A steering servo has no lugs of its own; this cover is to hold it on a toy car's chassis. Dimensions run from the middle of the servo's base edge: x across, z up, and height above the chassis face.

The servo is a block 28 wide, 30 high and 13.8 thick, lying on the face. A band across its back, from z 19.5 to 20.9, stands 0.5 proud and lies in a groove of the chassis. Right of x 4.3 its top is only 27 high. A ribbon leaves its left end at z 7.8, half way up the thickness. The output hub turns above z 30.9, left of x -2.

The chassis has holes for 2 mm screws at x ±9.4, z -2.7 on the face, and at x 8.3, z 31.3 on a post 9.3 high. The link pushes and pulls square to the face, with up to 13.4 N at x -20.4, or 19 N at x -16.5, both at z 31.7. The servo may not shift or rattle. Stay within 22 mm above the face. The car crashes often. We build 200,000 a year.

Crashes load the lugs, so I take unfilled PA6, which bends before it cracks. It is moulded square to the chassis face.

The servo is trapped upward and downward between a foot wall under its base and a block on its lower top. Two skirts hold its ends and fall away under the ribbon. The pocket has 0.15 mm of play at its mouth, and its draft takes that up as the cover goes on.

The lower lugs end 0.2 mm above the face, so their screws squeeze the servo down. The third stands on the post. All are 1.8 mm thick with 2.4 mm holes, and scallops make room for the screw heads.

The plate is 1.1 mm, stiffened by a raised panel, hollow behind, and by ribs. The face also has two pads and a ring with a keyed socket; the ring is the highest point, 19 mm above the chassis.

The link pulls outside the triangle of the screws, so the cover's flex there needs a test.

The model, in FreeCAD:

```python
"""Cover.

x and z are the brief's. y = 0 is the middle of the servo's thickness, so height above the chassis face is 6.9 - y.
Levels count from the servo's front, 13.8 above the chassis face, and grow away from the chassis.
"""

import math
import FreeCAD as App
import Part
from FreeCAD import Vector

CASE_L = 28
CASE_H = 30
CASE_W = 13.8  # thickness
DRAFT = 0.6
FIT = 0.05
LEAN = math.tan(math.radians(DRAFT))
LOW_DECK = 27
PLATE, LOW_RIB, MID_RIB, PANEL, PAD, LONG_RIB, RING = 1.1, 1.7, 2.2, 2.3, 3.1, 3.3, 5.2
BACK, TOP_LUG_BACK = 0.2 - CASE_W, -4.5  # the lower lugs stop short of the chassis, so that their screws squeeze the case
POCKET_PLAY, COVER_WALL, LUG_T = 0.15, 1.2, 1.8  # the play is at the pocket's mouth, and its draft takes it up
SKIRT_TOP, SKIRT_END, BLOCK_X = 8.2, 3, 4.3
COVER_TOP, COVER_BOTTOM, COVER_CORNER, SHOULDER_R, COVER_EDGE, BROW = 29.8, -1.5, 0.4, 1.5, 0.25, 0.6
COVER_OUTLINE = [(11.4, COVER_TOP), (11.4, 24), (12.1, 23.1), (12.1, 13.1), (14.3, 10.5), (16.3, 9.1), (16.3, 1), (15.3, 1), (15.3, COVER_BOTTOM)]
PANEL_FOOT = [(9.8, 25.3), (12.1, 23.1), (12.1, 13), (16.5, 9.1), (16.5, 0.9)]
PANEL_FACE = [(9.5, 24.7), (11.2, 23.1), (11.2, 11.3), (15.9, 8.7), (15.9, 1.3)]
PANEL_HOLLOW = [(9, 23.6), (10.1, 22.6), (10.1, 10.6), (12.8, 9.1), (12.8, 2.3), (7.6, 2.3), (6.7, 10.2)]
PAD_OUTLINE = [(4.5, 10.1), (7, 10.1), (8.9, 5), (11.9, 5), (11.9, -2), (6.6, -2), (5.5, 8.4), (4.5, 8.4)]
WELL = [(5.6, 8.5), (6.7, -2)]
LONG_RIB_X, LONG_RIB_W, LONG_RIB_TOP, LONG_RIB_FOOT, YOKE_T, YOKE_R = 4.3, 1.4, 25.3, 7.8, 1.2, 1
SHORT_RIBS, SHORT_RIB_L = [(4.3, 1.1, MID_RIB), (6.4, 0.8, LOW_RIB), (10.6, 1.1, LOW_RIB)], 5.8  # x, width, level
RING_Z, RING_D, RING_FLAT, KEYHOLE_D = 4, 10.7, 5, 5.7
KEYWAY = [(0, 1.3), (-3.7, 1.3), (-3.7, -1.6), (-3.1, -2.1), (-0.6, -2.7)]
GATE_MARK_Z, GATE_MARK_D, GATE_MARK_DEEP = 17, 1.8, 0.7  # the dimple that the mould's gate is sunk in
LUGS = [(-9.4, -2.7, BACK), (9.4, -2.7, BACK), (8.3, 31.3, TOP_LUG_BACK)]  # x, z, level; for the chassis's 2 mm screws
LUG_D, LUG_ROOT_W, LUG_HOLE, SCALLOP_R, SCALLOP_DEEP, SCALLOP_RIM = 5.5, 5.9, 2.4, 2.6, 0.7, 0.8
UP = Vector(0, 0, 1)

# The cover is modelled lying on its back, as (x, z, level), and stood up at the end


def both_sides(half):
    return [*half, *((-x, z) for x, z in reversed(half))]


def outline(points, level, radii=0, inset=0):
    """A closed wire at a level, with its corners rounded, then drawn in by the inset."""
    if not isinstance(radii, list):
        radii = [radii] * len(points)
    corners = [Vector(x, z, level) for x, z in points]
    following = corners[1:] + corners[:1]
    ways = [(b - a).normalize() for a, b in zip(corners, following)]
    turn = math.copysign(1, sum(a.x * b.y - a.y * b.x for a, b in zip(corners, following)))
    stops = []
    for corner, radius, u, v in zip(corners, radii, ways[-1:] + ways[:-1], ways):
        corner = corner + UP.cross(u + v) * (turn * inset / (1 + u.dot(v)))
        if radius:
            radius -= math.copysign(inset, turn * u.cross(v).z)
            half = u.getAngle(v) / 2
            setback = radius * math.tan(half)
            middle = corner + (v - u).normalize() * (radius / math.cos(half) - radius)
            stops.append((corner - u * setback, middle, corner + v * setback))
        else:
            stops.append((corner,))
    edges = []
    for stop, after in zip(stops, stops[1:] + stops[:1]):
        if len(stop) == 3:
            edges.append(Part.Arc(*stop).toShape())
        edges.append(Part.LineSegment(stop[-1], after[0]).toShape())
    return Part.Wire(edges)


def drafted(points, level, amount, radii=0, angle=DRAFT):
    """A prism that narrows away from its outline."""
    inset = abs(amount) * math.tan(math.radians(angle))
    return Part.makeLoft([outline(points, level, radii), outline(points, level + amount, radii, inset)], True, True)


def cover_prism(to):
    """The cover's outline, drafted from its back up to a level."""
    points = both_sides(COVER_OUTLINE)
    radii = [SHOULDER_R if abs(x) > CASE_L / 2 and z > SKIRT_TOP else 0 for x, z in points]
    return drafted(points, BACK, to - BACK, radii)


def rounded(shape, level, radius):
    """The shape with its edges at a level rounded."""
    return shape.makeFillet(radius, [e for e in shape.Edges if abs(e.CenterOfMass.z - level) < 1e-4])


def raised(points, top, radii=0, taper=3):
    """A rib or pad that rises from inside the cover's plate to a level, with its edge rounded."""
    foot = PLATE - COVER_EDGE
    return rounded(drafted(points, foot, top - foot, radii, taper), top, COVER_EDGE)


def boss(x, z, radius, top, taper):
    """A round boss that rises from inside the cover's plate to a level."""
    foot = PLATE - COVER_EDGE
    return Part.makeCone(radius, radius - (top - foot) * math.tan(math.radians(taper)), top - foot, Vector(x, z, foot))


def lug_edge(z):
    """The cover's edge that a lug stands on, and the way from it into the cover."""
    return (COVER_BOTTOM, 1) if z < 0 else (COVER_TOP, -1)


def scallop_centre(x, z):
    edge, inward = lug_edge(z)
    return x, edge + inward * (SCALLOP_DEEP - SCALLOP_R)


def scallops():
    """Room for the heads of the three chassis screws."""
    rooms = []
    for x, z, back in LUGS:
        deep = RING - back - LUG_T
        rooms.append(Part.makeCone(SCALLOP_R, SCALLOP_R + deep * LEAN, deep, Vector(*scallop_centre(x, z), back + LUG_T)))
    return rooms


def cover_face():
    """All that stands on the cover's plate: the bevelled panel, two pads, the ribs and the ring."""
    panel = Part.makeLoft([outline(both_sides(PANEL_FOOT), PLATE, COVER_CORNER), outline(both_sides(PANEL_FACE), PANEL, COVER_CORNER)], True, True)
    well = Part.Face(outline(both_sides(WELL), PLATE)).extrude(UP * RING)
    parts = [panel.cut(well)]
    for side in (-1, 1):
        parts.append(raised([(side * x, z) for x, z in PAD_OUTLINE], PAD, 2 * COVER_EDGE))
        for x, width, top in SHORT_RIBS:
            left, right, low = side * x - width / 2, side * x + width / 2, COVER_TOP - SHORT_RIB_L
            parts.append(raised([(left, low), (right, low), (right, COVER_TOP), (left, COVER_TOP)], top))

    # the two long ribs, joined above the ring
    outer, inner = LONG_RIB_X + LONG_RIB_W / 2, LONG_RIB_X - LONG_RIB_W / 2
    yoke = both_sides([(inner, LONG_RIB_FOOT + YOKE_T), (inner, LONG_RIB_TOP), (outer, LONG_RIB_TOP), (outer, LONG_RIB_FOOT)])
    parts.append(raised(yoke, LONG_RIB, [YOKE_R, 0, 0, 0, 0, 0, 0, YOKE_R], 1.5))

    ring = boss(0, RING_Z, RING_D / 2, RING, 1).rotated(Vector(0, RING_Z, 0), UP, -90)
    flat = RING_Z - RING_FLAT
    foot = PLATE - COVER_EDGE
    room = drafted([(-RING_D, flat), (RING_D, flat), (RING_D, 2 * RING_D), (-RING_D, 2 * RING_D)], foot, RING - foot, angle=1)
    parts.append(rounded(ring.common(room), RING, COVER_EDGE))

    # round the upper scallop
    rim = boss(*scallop_centre(*LUGS[2][:2]), SCALLOP_R + SCALLOP_RIM, LOW_RIB - FIT, 3)
    parts.append(rounded(rim, LOW_RIB - FIT, COVER_EDGE))
    return parts


x, low, high = CASE_L / 2 + POCKET_PLAY, -POCKET_PLAY, LOW_DECK + POCKET_PLAY
pocket = [(-x, low), (x, low), (x, SKIRT_TOP), (CASE_L, SKIRT_TOP), (CASE_L, high), (BLOCK_X, high), (BLOCK_X, 2 * CASE_H), (-CASE_L, 2 * CASE_H), (-CASE_L, SKIRT_TOP), (-x, SKIRT_TOP)]
# Side views, (level, z)
behind = [(0, SKIRT_TOP), (BACK, SKIRT_END), (BACK, 2 * CASE_H), (TOP_LUG_BACK, 2 * CASE_H), (TOP_LUG_BACK, LOW_DECK - 1), (0, LOW_DECK - 1)]
brow = [(PLATE - BROW, COVER_TOP), (PANEL, COVER_TOP - BROW), (PANEL, CASE_H + 1), (PLATE - BROW, CASE_H + 1)]

# A plate with all that stands on it, trimmed to the cover's outline
cover = Part.makeBox(2 * CASE_L, 3 * CASE_L, PLATE - BACK, Vector(-CASE_L, -CASE_L, BACK))
for part in cover_face():
    cover = cover.fuse(part)
cover = cover.removeSplitter().common(cover_prism(RING + 1))

# The servo lies between the foot wall, two skirts that fall away under the lead, and a block on its low deck
cover = cover.cut(drafted(pocket, BACK, -BACK))
for view in (behind, brow):
    side_view = Part.makePolygon([Vector(-CASE_L, z, level) for level, z in view + view[:1]])
    cover = cover.cut(Part.Face(side_view).extrude(Vector(2 * CASE_L, 0, 0)))

deep = PANEL - COVER_WALL
coring = drafted(both_sides(PANEL_HOLLOW), 0, deep, 2 * COVER_CORNER, 3)
coring = coring.cut(Part.makeCylinder(GATE_MARK_D / 2 + COVER_WALL, GATE_MARK_DEEP, Vector(0, GATE_MARK_Z, deep - GATE_MARK_DEEP)))
cover = cover.cut(rounded(coring, deep, COVER_CORNER))

for room in scallops():
    cover = cover.cut(room)
for x, z, back in LUGS:
    edge, inward = lug_edge(z)
    root = edge + inward * (SCALLOP_DEEP + FIT)
    left, right = Vector(x - LUG_D / 2, z, back), Vector(x + LUG_D / 2, z, back)
    tip = Part.Arc(left, Vector(x, z - inward * LUG_D / 2, back), right).toShape()
    sides = Part.makePolygon([right, Vector(x + LUG_ROOT_W / 2, root, back), Vector(x - LUG_ROOT_W / 2, root, back), left])
    lug = Part.Face(Part.Wire([tip, *sides.Edges])).extrude(UP * LUG_T)
    cover = cover.fuse(lug).removeSplitter()
    cover = cover.cut(Part.makeCylinder(LUG_HOLE / 2, LUG_T, Vector(x, z, back)))

# keyed socket in the ring
keyhole = Part.makeCone(KEYHOLE_D / 2 - RING * math.tan(math.radians(1)), KEYHOLE_D / 2, RING, Vector(0, RING_Z, 0))
cover = cover.cut(keyhole.rotated(Vector(0, RING_Z, 0), UP, 180))
cover = cover.cut(drafted([(x, RING_Z + z) for x, z in KEYWAY], RING, -RING, angle=1))

gate = Vector(0, GATE_MARK_Z, PANEL - GATE_MARK_DEEP)
cover = cover.cut(Part.makeCylinder(GATE_MARK_D / 2, GATE_MARK_DEEP, gate))
# what is left of the gate
cover = cover.fuse(Part.makeCone(GATE_MARK_D / 4, GATE_MARK_D / 8, GATE_MARK_DEEP / 2, gate)).removeSplitter()

standing = App.Placement(Vector(0, -CASE_W / 2, 0), App.Rotation(Vector(1, 0, 0), 90))
result = cover.transformed(standing.toMatrix())
Part.show(result)
```
